A sliding guard curtain needs a tongue that its lock can bolt. Datum: x from the lock's middle, z from the line of the fixing screws.

The lock's body reaches to x = 35 and from z = 32 to 82. Its slot, open at the side, spans z = 42 to 62 and is 7 mm deep from the lock's back. The bolt enters at x = 17.5, z = 52. A second curtain closes from the other side, so stay clear of x = 0.

Fix it to the curtain's edge with two M5 screws at x = 48 and 82, on 12 mm bosses whose faces stand 1 mm in front of the lock's back. The same piece must end the travel both ways: against the lock's body when shut, and after 1,300 mm of opening against a fixed round boss at z = 44, whose near side is at x = 1,395.

A pull of 1 kN on the locked curtain must hold. 160 a year.

All the contacts lie in one plane, so this is a flat laser-cut piece of 4 mm S235. That leaves 3 mm of play in the slot's depth, 1 mm behind and 2 mm in front, for a curtain that sways.

The tongue is 16 mm high, with 2 mm free above and below, and ends at x = 3, short of the opposite one. An 8 mm hole takes the bolt. Beside it remain two strips of 4 x 4 mm, so 1 kN gives 1,000 / 32 = 31 MPa.

Below the tongue the plate steps out to a shoulder at x = 35. It meets the lock's body under the slot and stops the curtain there, so the tongue's tip never strikes anything.

The outer edge is at x = 95, because 1,395 - 1,300 leaves exactly that. The plate is tall enough, from z = -10 to 60, to meet the boss squarely. Powder coat keeps it from rusting.

CAD program (build123d, mm):

```python
"""Curtain striker. Its tongue enters the guard lock, and its shoulder ends a curtain's travel.

The solid's lower edge is z = 0, 10 below the line of the fixing screws. STRIKER_Z and the screws' z are heights above the floor.
"""

from build123d import *

CLEAR = {3: 3.4, 4: 4.5, 5: 5.5, 6: 6.6, 8: 9, 10: 11}
CATCH = (70, 32, 50)
STRIKER_T, STRIKER_END, STRIKER_Z, STRIKER_SCREWS = 4, 95, (1520, 1574, 1590), ((48, 1530), (82, 1530))
FRONT = (0, -1, 0)
HIGH = (Align.CENTER, Align.CENTER, Align.MAX)


def facing(point, way):
    return Location(Plane(origin=point, z_dir=way))


def drill(points, way, d, depth):
    """Holes in a face that looks toward way."""
    with Locations(*[facing(p, way) for p in points]):
        Cylinder(d / 2, depth, align=HIGH, mode=Mode.SUBTRACT)


def outline(plane, points, radius=0):
    with BuildSketch(plane) as sketch:
        Polygon(*points, align=None)
        if radius:
            fillet(sketch.vertices(), radius)
    return sketch.sketch


(low, tongue, top), shoulder = STRIKER_Z, CATCH[0] / 2
points = [(shoulder, low), (STRIKER_END, low), (STRIKER_END, top), (3, top), (3, tongue), (shoulder, tongue)]
with BuildPart() as striker:
    extrude(outline(Plane.XZ, [(x, z - low) for x, z in points], 1), amount=STRIKER_T / 2, both=True)
    drill([(x, -STRIKER_T / 2, z - low) for x, z in STRIKER_SCREWS], FRONT, CLEAR[5], STRIKER_T)
    drill([(shoulder / 2, -STRIKER_T / 2, (tongue + top) / 2 - low)], FRONT, 8, STRIKER_T)  # for the lock's bolt

result = striker.part
```
